A bar closes the front of a powder-dosing head and is taken off by hand at every wash. Two of these hold it.

- Bar: 6 mm thick, with 4.5 mm holes.
- Behind it: M4 threads, 9 mm deep, in a plate of 316 stainless steel.
- The two axes are 24 mm apart and 4.5 mm above the bar's lower edge.
- An 8 mm fitting stands out midway between them, 10.5 mm higher. Beside the screws' heads it carries a swivelling hose arm, up to 8.8 mm thick, set 35° upwards to the right.
- Worst load: 68 N pushing the bar outwards at its top, 23 mm above the lower edge. Tilting about that edge, the bar pulls each screw with about 175 N.
- No tools; wet or gloved fingers.
- 40 a year.

Fingers have to do the work of a spanner here, so the head is large: 16 mm across and 9 mm long. That leaves 8 mm between the two heads, nearly 4 mm to the fitting's body and 3.3 mm to its arm. While the screws are in, the arm has to stay turned up: level, it would foul the right-hand head. With screws and bar off, it turns down to let the head's sliding block out. A straight knurl, spaced at 56 grooves to the turn, and two flats, 14.5 mm apart, give wet gloves a hold.

An 8 mm neck and a 10 mm ring carry the head 7.5 mm in front of the bar, so fingertips reach behind it. The neck's end is the seat.

The M4 thread is 13 mm long: 6 mm for the bar and 7 mm in the plate, short of the thread's end. A relief groove of 3.0 mm diameter lets the neck seat fully. There 175 N makes 25 MPa. The screw is turned in one piece from 316, which stands washing. The plate is 316 too, though, and washing strips the threads of grease: dry, the pair can gall and seize. The threads need a smear of food-grade grease each time before the screws go back.

CAD program (build123d, mm):

```python
"""Thumb screw."""

from typing import NamedTuple
from build123d import *

PITCH = {2: 0.4, 2.5: 0.45, 3: 0.5, 4: 0.7, 5: 0.8, 6: 1, 8: 1.25, 10: 1, 12: 1, 15: 1, 36: 1.5}  # fine from M10
RELIEF = {3: 0.9, 4: 1.3, 5: 1.3, 6: 1.5, 8: 2, 36: 2.5}  # width of a thread's relief groove
BREAK = 0.3  # lead-in chamfer of turned edges


class Thread(NamedTuple):
    """A thread from its free end to its shoulder, on the z axis unless it is given another."""
    d: float
    start: float
    end: float
    male: bool = True
    relieved: bool = True
    fine: float = 0
    axis: Axis = Axis.Z

    @property
    def pitch(self):
        return self.fine or PITCH[self.d]

    @property
    def relief_d(self):
        return round(self.d - 1.4 * self.pitch, 1) if self.male else self.d + 0.5


def relieve(*threads):
    for thread in threads:
        width = RELIEF[thread.d]
        low = thread.end if thread.start > thread.end else thread.end - width
        inner, outer = (thread.relief_d, thread.d + 1) if thread.male else (0, thread.relief_d)
        revolve(section(steps(low, (outer, width)), steps(low, (inner, width)), 0), Axis.Z, mode=Mode.SUBTRACT)


def steps(z, *lengths):
    """(diameter, z) corners of a stepped round, from (diameter, length) pairs that start at z."""
    corners = []
    for d, length in lengths:
        corners += [(d, z), (d, z := z + length)]
    return corners


def rim(outside, inside=(), edge=BREAK):
    """The closed half section as (radius, z), with its square outer corners chamfered."""
    ring = [(d / 2, z) for d, z in (*outside, *reversed(inside or [(0, outside[0][1]), (0, outside[-1][1])]))]
    corners = []
    for a, b, c in zip(ring[-1:] + ring, ring, ring[1:] + ring[:1]):
        into, onward = Vector(b) - Vector(a), Vector(c) - Vector(b)
        if edge and b[0] and into.normalized().cross(onward.normalized()).Z > 0.95 and min(into.length, onward.length) > 2.2 * edge:
            corners += [tuple(Vector(b) - into.normalized() * edge)[:2], tuple(Vector(b) + onward.normalized() * edge)[:2]]
        else:
            corners.append(b)
    return corners


def section(outside, inside=(), edge=BREAK):
    with BuildSketch(Plane.XZ) as half:
        Polygon(*rim(outside, inside, edge), align=None)
    return half.sketch


def slab(xs, ys, zs, mode=Mode.ADD):
    with Locations((sum(xs) / 2, sum(ys) / 2, sum(zs) / 2)):
        Box(abs(xs[1] - xs[0]), abs(ys[1] - ys[0]), abs(zs[1] - zs[0]), mode=mode)


def flats(across, zs):
    for side in (-1, 1):
        slab((side * across / 2, side * across), (-across, across), zs, Mode.SUBTRACT)


THUMB_NECK, THUMB_RING, THUMB_HEAD, THUMB_FLATS, THUMB_EDGE, KNURL_TEETH, KNURL_GROOVE = (8, 7.5), (10, 1.5), (16, 9), 14.5, 1.2, 56, 0.35
THUMB_TOP, THUMB_SHANK = THUMB_NECK[1] + THUMB_HEAD[1], THUMB_NECK[1] - THUMB_RING[1]
THUMB_NUT = [*steps(0, (THUMB_NECK[0], THUMB_SHANK), THUMB_RING), (THUMB_HEAD[0], THUMB_NECK[1]), (THUMB_HEAD[0], THUMB_TOP - THUMB_EDGE), (THUMB_HEAD[0] - 2 * THUMB_EDGE, THUMB_TOP)]
THUMB_THREAD = Thread(4, -13, 0)
THUMB_SCREW = [*steps(THUMB_THREAD.start, (4, -THUMB_THREAD.start)), *THUMB_NUT]


def thumb_grip():
    """A straight knurl and two flats."""
    with BuildSketch(Plane.XY.offset(THUMB_NECK[1])) as grooves:
        with PolarLocations(THUMB_HEAD[0] / 2, KNURL_TEETH):
            RegularPolygon(KNURL_GROOVE, 4)
    extrude(grooves.sketch, THUMB_HEAD[1], mode=Mode.SUBTRACT)
    flats(THUMB_FLATS, (THUMB_NECK[1], THUMB_TOP))


with BuildPart() as screw:
    revolve(section(THUMB_SCREW), Axis.Z)
    relieve(THUMB_THREAD)
    thumb_grip()

result = screw.part
```
